Two levers in a servo are joined by a flat steel link, and each end of the link needs a pivot. That makes two pins per servo, 1,000 a year.

Each lever is 6 mm aluminium with a 4 mm reamed hole. The link is 2 mm thick with a 4 mm eye, and runs in front of the lever without rubbing on it. It carries up to 53 N and turns by up to 34° on its pins each time the servo engages. The joint is greased.

Play at these pivots shows up as play between the gears, so keep it small. The link is fitted last, from the front, when both levers are already in the frame, and it must come off again for repair.

Pressed into the lever, the pin needs no room behind it. Its seat is 4.03 mm across, 0.03 over the hole, and 5.5 long in the 6 mm lever. A collar 6 mm across and 0.5 thick stops the pin at the right depth and keeps the link off the lever.

The journal is 3.96 mm, for 0.04 mm of play in the eye, and 2.2 long for the 2 mm link. Beyond it a 3.2 mm groove takes a standard E-clip, so the link goes on and comes off from the front.

The load is light. The link's middle is 1.6 mm from the lever, so at the lever's face 53 N bends the pin with 85 N mm, or 13 MPa. That leaves me free to choose 303 stainless, which turns easily and doesn't rust. Seat and collar are turned on the bar, then journal and groove in a collet.

The part in FreeCAD (millimetres):

```python
"""Link pin."""

import FreeCAD as App
import Part
from FreeCAD import Vector

LEAD_IN = 0.4  # chamfer of the pin's two ends
ARM_X = 16
PRESS = 0.03
RUNNING = 0.04
PIN_D, PIN_SEAT_L = 4, 5.5
PIN_COLLAR_D, PIN_COLLAR_L = 6, 0.5
PIN_JOURNAL_L, PIN_END_L = 2.2, 1.3
CLIP_GROOVE_D = 3.2
CLIP_GROOVE_W = 0.65
CLIP_X = ARM_X - PIN_COLLAR_L - PIN_JOURNAL_L - CLIP_GROOVE_W


def half_section(corners):
    """The half section of a turned piece, through (diameter, z, chamfer) corners; the chamfer may be left off."""
    points = [Vector(corner[0] / 2, 0, corner[1]) for corner in corners]
    outline = []
    for i, (d, z, *edge) in enumerate(corners):
        point = points[i]
        if edge:
            for neighbour in (points[i - 1], points[(i + 1) % len(points)]):
                outline.append(point + (neighbour - point).normalize() * edge[0])
        else:
            outline.append(point)
    return Part.Face(Part.makePolygon(outline + [outline[0]]))


def link_pin_section():
    seat, journal, groove = PIN_D + PRESS, PIN_D - RUNNING, CLIP_X - ARM_X
    return [(0, groove - PIN_END_L), (journal, groove - PIN_END_L, LEAD_IN), (journal, groove), (CLIP_GROOVE_D, groove), (CLIP_GROOVE_D, groove + CLIP_GROOVE_W),
            (journal, groove + CLIP_GROOVE_W), (journal, -PIN_COLLAR_L), (PIN_COLLAR_D, -PIN_COLLAR_L), (PIN_COLLAR_D, 0), (seat, 0), (seat, PIN_SEAT_L, LEAD_IN), (0, PIN_SEAT_L)]


pin = half_section(link_pin_section()).revolve(Vector(0, 0, 0), Vector(0, 0, 1), 360)

result = pin
Part.show(result)
```
